- Takes surge current from one face of a varistor disc to the earth blade beside it.
- Disc: 34 mm square, 3.3 mm thick, both faces silvered and solder-coated. Live metal lies on its other face, 30 mm square, and wants 6.3 mm between, through air and along surfaces.
- Blade: 1 mm thick, standing upright past the disc's edge, its far face 19.4 mm from the disc's centre. Its width runs from 2 to 6 mm above the wall that the electrode lies on.
- The frame leaves a gap 14.6 mm wide on the way to the blade.
- Surges of 40 kA, about 20,000 A²s.
- 400,000 a year.

Spreading the current over the disc and leading it round a corner can be one piece of soft copper, stamped 0.3 mm thick and tinned for soldering.

- The plate is 30 mm square with 3 mm corners. It leaves a 2 mm rim of disc bare, so away from the tab the surface path to the other electrode is 2 + 3.3 + 2 = 7.3 mm. At the tab it is only 2 + 3.3 = 5.3 mm, 1 mm short of the 6.3 mm wanted. Through air it is worse: the live metal ends 15 mm from the disc's centre and the blade's near face stands at 19.4 - 1 = 18.4 mm, with only the frame's open gap between, which leaves 3.4 mm. No shape of the tab mends that, and setting the live metal back 1.5 mm would still leave only 4.9 mm of air. So the disc's designer is asked to have the 2 mm bare rim all round the live metal filled with epoxy after soldering, flush and without voids, and the designer of the insulating sheet over the live metal to have it glued down on both, out to the disc's edge. Until both are done the 3.4 mm stands, and no cartridge may be built. Together they bury the live edge; the nearest bare live metal is then the leaf soldered at the disc's middle, whose tip lies 3.6 mm from the centre and so 18.4 - 3.6 = 14.8 mm from the blade.
- Four 3 mm holes let flux and gas out from under the plate.
- The tab is 14 mm wide, 0.3 mm clear of the frame on each side. Its 4.2 mm² of copper warms by about 6 K in a 40 kA pulse.
- It bends up with a 0.3 mm inside radius against the blade's far face and runs to the blade's outer edge, which uses the blade's full width for solder.

The part in OpenSCAD (millimetres):

```openscad
// Earth electrode.

$fn = 96;

MODULE = 18;
DIVIDER = 1;
ELECTRODE = 30;
ELECTRODE_T = 0.3;
ELECTRODE_R = 3;
FLUX_HOLE = 3;
FLUX_PITCH = 19;
LEAF_W = 14;
BLADE_T = 1;
BLADE_W = 4;
BLADE_X = MODULE / 4;
BLADE_Y = 18.9;
BLADE_OUT = BLADE_X + BLADE_W / 2;

function arc(centre, r, from, to, steps = $fn / 4) =
    [for (i = [0 : steps])
        let (a = from + (to - from) * i / steps)
        centre + r * [cos(a), sin(a)]];

// Sheet on the XY plane from x = 0 out to -x, bent up to the given height.
// corner is the x of the upright's centre line, radius the inside of the bend.
module bent_strip(corner, height, thickness, radius, width) {
    outer = radius + thickness;
    centre = [corner - thickness / 2 + outer, outer];
    rotate([90, 0, 0])
        linear_extrude(width, center = true)
            polygon(concat(
                [[0, 0]],
                arc(centre, outer, 270, 180),
                [[corner - thickness / 2, height], [corner + thickness / 2, height]],
                arc(centre, radius, 180, 270),
                [[0, thickness]]
            ));
}

module electrode_plate() {
    difference() {
        offset(r = ELECTRODE_R)
            square(ELECTRODE - 2 * ELECTRODE_R, center = true);
        for (x = [-1, 1], y = [-1, 1])
            translate([x, y] * FLUX_PITCH / 2)
                circle(d = FLUX_HOLE);
    }
}

// Its bent tab laps the earth blade
module electrode() {
    linear_extrude(ELECTRODE_T)
        electrode_plate();
    bent_strip(
        corner = -BLADE_Y - (BLADE_T + ELECTRODE_T) / 2,
        height = BLADE_OUT - DIVIDER / 2,
        thickness = ELECTRODE_T,
        radius = ELECTRODE_T,
        width = LEAF_W
    );
}

electrode();
```
